Two folding propeller blades need a carrier on top of a drone motor. From the motor's flat top and its axis: a 12 mm shaft stub stands 5 mm proud, and four M4 screws come at 13 by 8 mm from the axis. Each blade root is 11 mm thick and 28 mm wide, with a 14.08 mm pivot hole that must sit 45 mm from the axis. Above and below the root lies a 1 mm friction washer, and on top a disc spring 1 mm high when pressed, under a cover with round sockets 1.5 mm deep. The cover must bolt down hard without changing the spring's squeeze. Blades fold about 90° either way and should stop there. At 3,500 rpm each 135 g blade pulls outward with about 4.5 kN. Fleet need: 600 a year, used outdoors.

The blade pull decides the material. It acts 6.5 mm above the post's foot, so with no help from the cover the bending is 4,500 N × 6.5 mm = 29 N m. On a 14 mm post with an M6 thread inside that is about 113 MPa, reversing little but never absent in flight. I mill bar and posts from one piece of 7075, so there is no joint to work loose.

The bar is 118 by 30 mm and 12 mm thick. Each post stands 15.5 mm above its seat. Washers, root and spring add up to 14 mm, so the cover's 1.5 mm sockets land on the posts and the bolts clamp metal to metal while the spring keeps its set height.

A step 5 mm high and 61.4 mm long lies between the posts. It clears the round root by 0.3 mm, and the root's straight side meets it at about 91°. The four M4 heads are sunk through the step to seat on the bar.

The model, in CadQuery:

```python
"""Blade clamp. The motor's axis is z, and its flat top lies at z = 83 (BELL_TOP), not at 0."""

import math
import cadquery as cq

BELL_TOP = 83
HUB_BORE = 12.02
HUB_SCREW_X, HUB_SCREW_Y = 13, 8
CLAMP_L, CLAMP_W, CLAMP_TOP, STEP_L, STEP_TOP = 118, 30, 95, 61.4, 100
BLADE_PIVOT = 45
POST_D = 14
BLADE_ROOT_T = 11
BLADE_WASHER_T = 1
BLADE_DISC_T, BLADE_DISC_RISE = 0.8, 0.2  # 800 N on each root, or 1.4 N m of friction
BLADE_DISC_Z = CLAMP_TOP + BLADE_ROOT_T + 2 * BLADE_WASHER_T
COVER_Z = BLADE_DISC_Z + BLADE_DISC_T + BLADE_DISC_RISE
COVER_SEAT = 1.5
POST_TOP = COVER_Z + COVER_SEAT  # the cover is bolted hard onto the posts
PITCH = {2.5: 0.45, 3: 0.5, 4: 0.7, 5: 0.8, 6: 1.0, 8: 1.25}
CLEAR = {3: 3.4, 4: 4.5, 5: 5.5, 6: 6.6, 8: 8.5}
SIDES = (1, -1)


def tan(degrees):
    return math.tan(math.radians(degrees))


def level(z):
    """A horizontal workplane at height z, centred on the motor's axis."""
    return cq.Workplane("XY", origin=(0, 0, z))


def tapped(d, depth):
    """A blind tapped hole below z = 0, with the tap drill's run-on and point."""
    core, low = (d - PITCH[d]) / 2, -depth - 2 * PITCH[d]
    return (
        cq.Workplane("XZ")
        .polyline([(0, 0), (d / 2, 0), (d / 2, -depth), (core, -depth), (core, low), (0, low - core * tan(20))])
        .close()
        .revolve(360, (0, 0, 0), (0, 1, 0))
    )


clamp = (
    level(BELL_TOP)
    .slot2D(CLAMP_L, CLAMP_W)
    .extrude(CLAMP_TOP - BELL_TOP)
    .copyWorkplane(level(CLAMP_TOP))
    .rect(STEP_L, CLAMP_W)
    .extrude(STEP_TOP - CLAMP_TOP)  # stops the folded blades
    .copyWorkplane(level(CLAMP_TOP))
    .pushPoints([(s * BLADE_PIVOT, 0) for s in SIDES])
    .circle(POST_D / 2)
    .extrude(POST_TOP - CLAMP_TOP)
    .faces(">Z")
    .edges()
    .chamfer(0.5)
    .copyWorkplane(level(STEP_TOP))
    .rarray(2 * HUB_SCREW_X, 2 * HUB_SCREW_Y, 2, 2)
    .cboreHole(CLEAR[4], 8, STEP_TOP - CLAMP_TOP)
    .copyWorkplane(level(STEP_TOP))
    .hole(HUB_BORE)
)
for s in SIDES:
    clamp = clamp.cut(tapped(6, 15).translate((s * BLADE_PIVOT, 0, POST_TOP)))

result = clamp
```
